The lift of a shelf-carrying robot is worked by a crank, and this part links the crank's pin to a rocking arm, 133 between the two 20 mm pins. At each end sits a spherical plain bearing with an outer ring 35 in diameter and 12 wide, and the ball is 16 wide. It is pushed with up to 5.8 kN at every lift, a million times over, and with 8.4 kN if the gearbox reaches its limit at mid stroke; the crank's face lies 10 from its middle plane on one side and another rod 12 on the other. Yearly need: 400.

The load is a straight push, and the spherical bearings keep bending out, so a flat bar with two eyes is enough. I make it 12 mm thick, the width of the bearings' outer rings. That leaves 4 mm to the crank and 6 mm to the other rod.

The waist is 22 wide. The gearbox's limit gives 8,400 / (12 × 22) = 32 MPa, and 5.8 kN gives 22 MPa, low enough for a million cycles in S355. Buckling is no concern at this length.

Each eye has 7 mm of steel round the bearing and runs into the waist with 15 mm radii. The bores are 0.04 under the ring's size, so the rings press in and stay.

The profile is laser-cut from plate. Both eyes are then bored, which settles their distance, and the rod is blackened.

The model, in CadQuery:

```python
"""Connecting rod."""

import cadquery as cq

PRESS = 0.04
ROD_L = 133
ROD_T = 12


def seats(body, d, t, points=((0, 0),)):
    """H7 bores through a plate, with a lead-in of 0.5 on top."""
    return (
        body.faces(">Z")
        .workplane(origin=(0, 0, t))
        .pushPoints(points)
        .cskHole(d, d + 1, 90)
    )


EYE_D = 35


def dog_bone(length, eye, waist, t):
    web = cq.Workplane("XY").box(length, waist, t, centered=(False, True, False))
    return (
        cq.Workplane("XY")
        .pushPoints([(0, 0), (length, 0)])
        .circle(eye)
        .extrude(t)
        .union(web)
        .edges("|Z")
        .filter(lambda e: abs(e.Center().y) > 1)
        .fillet(15)
    )


def rod(length):
    body = dog_bone(length, EYE_D / 2 + 7, 22, ROD_T)
    return seats(body, EYE_D - PRESS, ROD_T, [(0, 0), (length, 0)])


result = rod(ROD_L)
```
